A pad of knitted wire catches oil drops ahead of a pump's exhaust filters. Something must hold the pad away from the plate that carries the filters, so that gas can spread to their mouths. Heights are from that plate, and positions from the pad's middle.

- Four posts at ±82.5 mm both ways. Each has a 22 mm collar up to 10 mm high and a 16 mm neck above it.
- The pad, 196 x 196 x 15 mm, lies on the part and may be pressed to 14 mm. A tray closes over it, 198 mm square inside, with its floor at 26 mm.
- Up to 300 m³/h of oily air at 100 °C, with less than 5 mbar lost.
- It is stacked over the posts by hand.
- 400 a year.

This is a perforated plate, and the posts' collars can carry it, so it needs no screws of its own. Holes of 16.5 mm slip over the 16 mm necks and rest on the 22 mm collars.

I take 1 mm steel DC01. It fills the height left by the uncompressed pad: 10 + 1 + 15 = 26 mm. At 196 mm square it has 1 mm of play to the tray on each side.

One hundred square holes of 10 mm, ten by ten at a pitch of 15 mm, open 0.01 m². At 300 m³/h the gas passes them at 8.3 m/s and loses about 1 mbar. The 5 mm webs hold the wire back. A plain border of 25.5 mm is left round the field, and the post holes lie in it.

A turret punch makes all holes with two standard tools. Bare steel is enough in oily gas, where paint could flake into the filters.

CAD program (build123d, mm):

```python
"""Demister grid. Keeps the mesh off the filters' mouths; origin in the middle of the face that rests on the collars, 10 mm from the filters' plate"""

from build123d import *

VENT = 10
VENT_PITCH = 15
DEMISTER_T = 1
DEMISTER_ROWS = 12
MESH_W = 196
SPACER_DS = (22, 16)
UP = (Align.CENTER, Align.CENTER, Align.MIN)
CUT = Mode.SUBTRACT


def grid(pitch, count):
    """The points of a square pattern about the origin."""
    steps = [(k - (count - 1) / 2) * pitch for k in range(count)]
    return [(u, v) for u in steps for v in steps]


DEMISTER_SCREWS = grid((DEMISTER_ROWS - 1) * VENT_PITCH, 2)


def perforate(z, rows, corner_d):
    """Punches a demister sheet that lies at a height: square holes, and a round one at each corner."""
    with BuildSketch(Plane.XY.offset(z)) as field:
        with Locations(*[p for p in grid(VENT_PITCH, rows) if p not in DEMISTER_SCREWS]):
            Rectangle(VENT, VENT)
        with Locations(*DEMISTER_SCREWS):
            Circle(corner_d / 2)
    extrude(field.sketch, DEMISTER_T, mode=CUT)


with BuildPart() as part:
    Box(MESH_W, MESH_W, DEMISTER_T, align=UP)
    perforate(0, DEMISTER_ROWS - 2, SPACER_DS[1] + 0.5)

result = part.part
```
